This part carries a vertical linear-motor axis on the side of a column tube, between foot and cap plates 2,064 mm apart with 4 mm weld beads. Distances are from the track's middle. The tube's face reaches 77.5 mm forward and 49.5 mm back; M8 x 20 screws come through its 6.35 mm wall in five pairs, 450 mm apart, at ±18 mm. Two 15 mm wide rails, 1,960 mm long, lie at ±60 mm with M4 screws every 60 mm in 4.5 mm holes. Between them lie three 672 mm magnet segments, with M4 every 96 mm at ±31 mm. An encoder's tape scale, 8 mm wide, is glued to the same face, 81 mm forward. End stops at ±1,018 mm need M8 at ±30 mm and 6 mm dowels at ±65 mm. A brake strip behind takes 14 M4 screws, 58 mm back, 120 mm apart, centred 90 mm low; the brake passes 89 mm back. Thrust is 1,000 N. Ten a year.

Both rails need one flat, straight seat, so the bed is a single plate of 6061-T6, milled on the router and anodised. At 2,056 mm it leaves 4 mm at each end, which the weld beads fill with nothing to spare. Square back edges would land on any bead over 4 mm, which would then hold the bed off the tube. So both ends have a 3 mm chamfer at 45° along the back edge, which leaves 3 mm between the bed's back and the bead's toe.

It is 15 mm thick. The tube's screws reach 13.65 mm into it, so they hold well and don't touch the magnets. The rear rail and the brake strip lie beyond the tube's edge, and this thickness carries them there. The rear edge stops at 87.5 mm, 1.5 mm clear of the brake.

A shoulder 2 mm high beside the front rail sets its line, and the other rail is aligned from it. Shoulder and seats are cut in one set-up. The track's M4 threads are held to a position of 0.3 mm over the whole length, because the rails' holes give only 0.5 mm of play. The dowel holes are blind, 11 mm deep.

The model, in build123d:

```python
"""Z bed, lying on its back: x runs up the column, y to the rear, and z = 0 is the face under the rails."""

from build123d import *

UP = (0, 0, 1)
RIGHT = (1, 0, 0)
BACK = (0, 1, 0)
HANGING = (Align.CENTER, Align.CENTER, Align.MAX)


def row(count, pitch, middle=0):
    return [middle + (k - (count - 1) / 2) * pitch for k in range(count)]


def pair(apart, middle=0):
    return row(2, apart, middle)


def grid(firsts, seconds):
    return [(a, b) for b in seconds for a in firsts]


def frame(origin, x_dir, z_dir):
    return Location(Plane(origin, x_dir, z_dir))


def on(way, level, points):
    """Seats on a face that looks along way. The points give the two other coordinates, in the order x, y, z."""
    axis = [abs(w) for w in way].index(1)
    return [frame((*p[:axis], level, *p[axis:]), BACK if axis == 0 else RIGHT, way) for p in points]


PITCH = {3: 0.5, 4: 0.7, 5: 0.8, 6: 1, 8: 1.25, 12: 1.75}
TAP_DRILL = {3: 2.5, 4: 3.3, 5: 4.2, 6: 5, 8: 6.8, 12: 10.2}
TRACK_W = 178
RAIL_Y = pair(120)
RAIL_PITCH = 60
EDGE = TRACK_W / 2
GUIDE_15 = dict(w=15, h=15, hole=4.5, bore=7.5, seat=9.7, wide=34, high=28, under=4.3, long=61.4, steel=39.4, holes=grid(pair(26), pair(26)), screw=4, deep=5)
SEGMENT_L = 672
YOKE_HOLES = grid(row(7, 96), pair(62))
STOP_T = 20
Z_BED_T, Z_RAIL_L, Z_RAIL_HOLES, Z_SEGMENTS = 15, 1960, row(33, RAIL_PITCH), row(3, SEGMENT_L)
Z_BED_L = len(Z_SEGMENTS) * SEGMENT_L + 2 * STOP_T
SHOULDER_Y, SHOULDER_W, SHOULDER_H = RAIL_Y[0] + GUIDE_15["w"] / 2, 8, 2
Z_BED_HOLES = grid(row(5, 450), pair(36))
Z_BED_REAR = EDGE - 1.5  # set back, so that the brake's cover runs past it
Z_BED_CHAMFER = 3  # along the back edge of both ends, clear of the column's weld beads
Z_STOP = (Z_BED_L - STOP_T) / 2
Z_STOP_SCREWS = pair(60)
Z_STOP_PINS = pair(130)
Z_PIN_DEPTH = 11  # blind, so that the dowels are shut in
STRIP_HOLES = grid(row(14, 2 * RAIL_PITCH, -90), [58])


def patch(x0, x1, y0, y1, radius=0, mode=Mode.ADD):
    """A rectangle in the open sketch, given by its sides."""
    with Locations(((x0 + x1) / 2, (y0 + y1) / 2)):
        if radius:
            RectangleRounded(x1 - x0, y1 - y0, radius, mode=mode)
        else:
            Rectangle(x1 - x0, y1 - y0, mode=mode)


def pad(x0, x1, y0, y1, z0, z1, radius=0, mode=Mode.ADD):
    with BuildSketch(Plane.XY.offset(z0), mode=Mode.PRIVATE) as outline:
        patch(x0, x1, y0, y1, radius)
    extrude(outline.sketch, amount=z1 - z0, mode=mode)


def drilled(seats, d, depth):
    with Locations(*seats):
        Cylinder(d / 2, depth, align=HANGING, mode=Mode.SUBTRACT)


def tapped(seats, size, depth, through=False, pitch=None):
    """A blind thread is drilled three pitches deeper."""
    drilled(seats, size, depth)
    if not through:
        drilled(seats, size - pitch if pitch else TAP_DRILL[size], depth + 3 * (pitch or PITCH[size]))


def around(centre, points):
    return [(centre[0] + x, centre[1] + y) for x, y in points]


def yoke_holes(segments):
    return [hole for x in segments for hole in around((x, 0), YOKE_HOLES)]


def z_track_holes():
    return grid(Z_RAIL_HOLES, RAIL_Y) + yoke_holes(Z_SEGMENTS) + STRIP_HOLES


with BuildPart() as bed:
    with BuildSketch():
        patch(*pair(Z_BED_L), -EDGE, Z_BED_REAR)
    extrude(amount=-Z_BED_T)
    chamfer(bed.edges().filter_by(Axis.Y).group_by(Axis.Z)[0], Z_BED_CHAMFER)
    pad(*pair(Z_RAIL_L), SHOULDER_Y, SHOULDER_Y + SHOULDER_W, 0, SHOULDER_H)
    tapped(on(UP, 0, z_track_holes()), 4, Z_BED_T, through=True)
    tapped(on(UP, 0, Z_BED_HOLES + grid(pair(2 * Z_STOP), Z_STOP_SCREWS)), 8, Z_BED_T, through=True)
    drilled(on(UP, 0, grid(pair(2 * Z_STOP), Z_STOP_PINS)), 6, Z_PIN_DEPTH)

result = bed.part
```
